- Green ring round the lamp on a toy spaceman's chest.
- Datum: the lamp's axis, at the flat seat inside the chest medallion. Forward is toward the child.
- Medallion: a round opening of 12.2 mm leads forward from the seat. The bezel round it stands 2.0 mm forward.
- Behind the seat is a tube, 14.2 mm inside and 5.9 mm long.
- A 5 mm LED on the axis enters from behind during assembly. Its dome begins 1.1 mm behind the seat and its tip ends 1.3 mm in front. Its base flange is 5.8 mm across. The ring must not touch it, and it must not get out.
- Fingers push and pick at the ring; EN 71-1 asks for 90 N. The figure also falls from 1 m.
- One per figure, 100,000 figures a year.

A ring that children pick at is best fitted from behind. Its 14 mm flange is 0.9 mm wider all round than the opening, so a pull presses it against the medallion. A skirt that reaches 3 mm back from the seat is glued into the tube and stops the ring from being pushed in; flange and skirt are 1.1 mm thick.

The middle is open, 5.1 mm across, so the LED is seen directly. The hole flares toward the back to guide the dome in, and the LED's 5.8 mm base cannot follow. The front is gently curved and stays below the bezel, which takes the knocks.

Tinted polycarbonate is clear and tough enough for the falls. It is injection moulded, with parting line and gate at the hidden skirt.

The part in build123d (millimetres):

```python
"""Chest lens. z = 0 is the face of the flange that bears on the medallion. Its skirt is glued into the light tube."""

from build123d import *

LENS_R = 6
MEDALLION_TOP = 18.3
LED_SEAT = 5.1
LENS_SEAT = 16.3
LENS_FLANGE_R = 7
LENS_FLANGE = 1.1
LENS_SKIRT = 3

top, hole = MEDALLION_TOP - LENS_SEAT, LED_SEAT / 2
with BuildPart() as lens:
    with BuildSketch(Plane.XZ):
        with BuildLine():
            Polyline((LENS_R - 0.05, top - 0.6), (LENS_R, 0), (LENS_FLANGE_R - 0.05, 0), (LENS_FLANGE_R, -LENS_SKIRT), (LENS_FLANGE_R - LENS_FLANGE, -LENS_SKIRT),
                     (LENS_FLANGE_R - LENS_FLANGE - 0.05, -LENS_FLANGE), (hole + 1, -LENS_FLANGE), (hole + 0.03, 0.1), (hole, top - 0.5), (hole + 0.35, top - 0.15))
            RadiusArc((hole + 0.35, top - 0.15), (LENS_R - 0.05, top - 0.6), 9)
        make_face()
    revolve(axis=Axis.Z)

result = lens.part
```
